The vertical axis of a screwdriving head is built on this back plate, 300 a year; from the middle of the carriage behind it as datum, a miniature size 15 rail, 200 mm long, stands at x -27, and a ball screw runs parallel at x 12, in supports at z -106 to -96, 56 to 73 and 110 to 120, each with M4 threads toward the plate. Behind, the carriage offers M5 screws at x ±27, z ±64.5 and 6 mm dowels at x -12, z ±64.5, and hides two belt clamp screws with 7 mm heads at x ±5, z -3.5 that must stay in reach; a cable tray needs M4 threads at x ±39, z 112, a cable clip on the front one at x 33, z 88, and a proximity sensor an M5 x 0.5 thread at x -39, z 82. The supports reach from x -2 to 40, -7 to 31 and -34.5 to 33.5, with their threads half-way up at x 5, 19 and 33, at 5 and 19, and at -27, 5 and 19; a 42.3 mm square motor stands on the top one, its back 0.85 in front of the rail's seat. A cover, 92.4 mm wide inside, is held from both sides at z -95, 18 and 129, and a stalled head pushes up with 310 N, 80 mm in front of the plate.

Rail and ball screw must be parallel, or the nut binds. So the front face stands 1 mm proud around shallow pockets, all milled in one set-up. Rail and supports are pushed against the pockets' left shoulders and have 0.3 of room on the right. Rail and top support share one shoulder, at x -34.5.

The plate is 6061-T6, 92 wide, 242 tall and 9 thick, with 8 left under the pockets for the rail's M3 threads. A stall gives 310 × 88 = 27 N m at the plate's back, which the carriage's screws take over 129 mm: about 210 N a pair.

The supports are screwed from behind, with sunk heads, so the back stays flat against the carriage. The cover's M3 threads are in the side edges. Two 7.5 holes, in line with the clamp screws, let a key and the screws through the plate. Behind it the beam's front cover still bars the way, so as drawn the clamp screws are not in reach: before that cover is made, its designer is asked for a slot for each head, 20 long and 9 high, with its centre 88 to the side of the beam's middle and 3.5 below it. There the carriage rests against its inner buffers, and the slot lies in line with both holes. Holes of 7.5 in the cover would leave the 7 mm screw heads 0.25 all round, which the play of the cover's own screws uses up; the slot leaves 1. The right screw takes a ball-ended key, since the 12 mm ball screw begins 1 mm beside its axis. For either screw the head's own cover comes off and its slide goes at least 60 down, since higher up the screwdriver and its sprung pin stand in the key's way. The plate stays bare, so no coat shifts the shoulders.

The part in CadQuery (millimetres):

```python
"""Z plate."""

import cadquery as cq

PITCH = {3: 0.5}
CLEAR = {4: 4.5}
CBORE = {4: 8.0}
CAP_HEAD = {4: 7.0}
LEAD_IN = 0.4
SLIDING = 0.03


def pair(half, middle=0):
    return middle - half, middle + half


def row(count, pitch, middle=0):
    return tuple(middle + (k - (count - 1) / 2) * pitch for k in range(count))


B608 = (8, 12.5, 13.1, 22, 7)
CLAMP_HOLES = [(x, -3.5) for x in pair(5)]
MINI_RAIL_15 = (15, 10, 40, 3, 6, 4.5)


def rail_holes(rail, length):
    return row(int((length - 14) // rail[2]) + 1, rail[2])


X_SADDLE_H = 140
LUG_H = 12
LUG_Y = (X_SADDLE_H - LUG_H + 1) / 2
LUG_HOLES, LUG_DOWELS, LUG_DOWEL = [(x, z) for x in pair(27) for z in pair(LUG_Y)], [(-12, z) for z in pair(LUG_Y)], (6, 24)
PLATE_W, PLATE_T, PLATE_Z = 92, 8, (-107, 135)
LAND, POCKET_ROOM, POCKET_R = 1, 0.3, 3
Z_RAIL_X, Z_RAIL_L = -27, 200
Z_DATUM = Z_RAIL_X - MINI_RAIL_15[0] / 2  # one shoulder for rail and motor mount
Z_SENSOR = (-39, 82)
SCREW_X = 12
THREAD_Z = (-97, 59)
THRUST_TOP = THREAD_Z[1] + 2 * B608[4]
THRUST_PROUD = 0.25
FOOT_BLOCK_Z, BEARING_BLOCK_Z, MOUNT_Z = (-106, -96), (56, THRUST_TOP - THRUST_PROUD), (110, 120)
BEARING_BLOCK_W = 38
SUPPORT_X = {FOOT_BLOCK_Z: (-14, 28), BEARING_BLOCK_Z: pair(BEARING_BLOCK_W / 2), MOUNT_Z: (Z_DATUM - SCREW_X, 21.5)}
SUPPORT_HOLES = [(SCREW_X + x, sum(z) / 2)
                 for z, xs in ((FOOT_BLOCK_Z, (-7, 7, 21)), (BEARING_BLOCK_Z, pair(7)), (MOUNT_Z, (Z_RAIL_X - SCREW_X, -7, 7)))
                 for x in xs]
CLIP_REACH = 9.5
PLATE_CLIP = (42.5, 88)
COVER_HOLES_Z = (-95, 18, 129)
TRAY_HOLES = [(x, 112) for x in pair(39)]


def pocket(x, z, radius=0):
    """A shallow pocket in the front of the plate, between limits."""
    body = (
        cq.Workplane("XZ", origin=(sum(x) / 2, -LAND, sum(z) / 2))
        .rect(x[1] - x[0], z[1] - z[0])
        .extrude(-LAND)
    )
    return body.edges("|Y").fillet(radius) if radius else body


def tap(m, depth):
    """A blind metric thread along -X, with its tap drill and the drill's point under it."""
    core, drilled = m - PITCH[m], depth + 2 * PITCH[m]
    return (
        cq.Workplane("XY")
        .polyline([(0, 0), (0, m / 2), (-depth, m / 2), (-depth, core / 2),
                   (-drilled, core / 2), (-drilled - 0.3 * core, 0)])
        .close()
        .revolve(360, (0, 0), (1, 0))
    )


def make_z_plate():
    plate = (
        cq.Workplane("XY")
        .box(PLATE_W, PLATE_T + LAND, PLATE_Z[1] - PLATE_Z[0], centered=(True, False, False))
        .translate((0, -LAND, PLATE_Z[0]))
    )
    plate = plate.cut(pocket((Z_DATUM, Z_DATUM + MINI_RAIL_15[0] + POCKET_ROOM), PLATE_Z))
    for z, (left, right) in SUPPORT_X.items():
        top = (PLATE_Z[1] if z == MOUNT_Z else z[1]) + POCKET_R  # the motor lies in the mount's pocket too
        plate = plate.cut(pocket((SCREW_X + left, SCREW_X + right + POCKET_ROOM), (z[0] - POCKET_R - 1, top + 1), POCKET_R))

    # through holes, placed by (x, z) on the front
    front = cq.Workplane("XZ", origin=(0, -LAND, 0))
    for d, places in (
        (3, [(Z_RAIL_X, z) for z in rail_holes(MINI_RAIL_15, Z_RAIL_L)]),
        (4, TRAY_HOLES + [(PLATE_CLIP[0] - CLIP_REACH, PLATE_CLIP[1])]),
        (5, [Z_SENSOR] + LUG_HOLES),
        (CAP_HEAD[4] + 0.5, CLAMP_HOLES),
    ):
        plate = plate.copyWorkplane(front).pushPoints(places).hole(d)

    # dowel bores with a lead-in chamfer and counterbores, from the back
    back = cq.Workplane("ZX", origin=(0, PLATE_T, 0))
    bore = LUG_DOWEL[0] + SLIDING
    plate = (
        plate.copyWorkplane(back)
        .pushPoints([(z, x) for x, z in LUG_DOWELS])
        .cskHole(bore, bore + 2 * LEAD_IN, 90)
    )
    plate = (
        plate.copyWorkplane(back)
        .pushPoints([(z, x) for x, z in SUPPORT_HOLES])
        .cboreHole(CLEAR[4], CBORE[4], 4 + 0.5)
    )

    # cover screws in both sides
    for z in COVER_HOLES_Z:
        thread = tap(3, 6).translate((PLATE_W / 2, PLATE_T / 2, z))
        plate = plate.cut(thread).cut(thread.mirror("YZ"))
    return plate


result = make_z_plate()
```
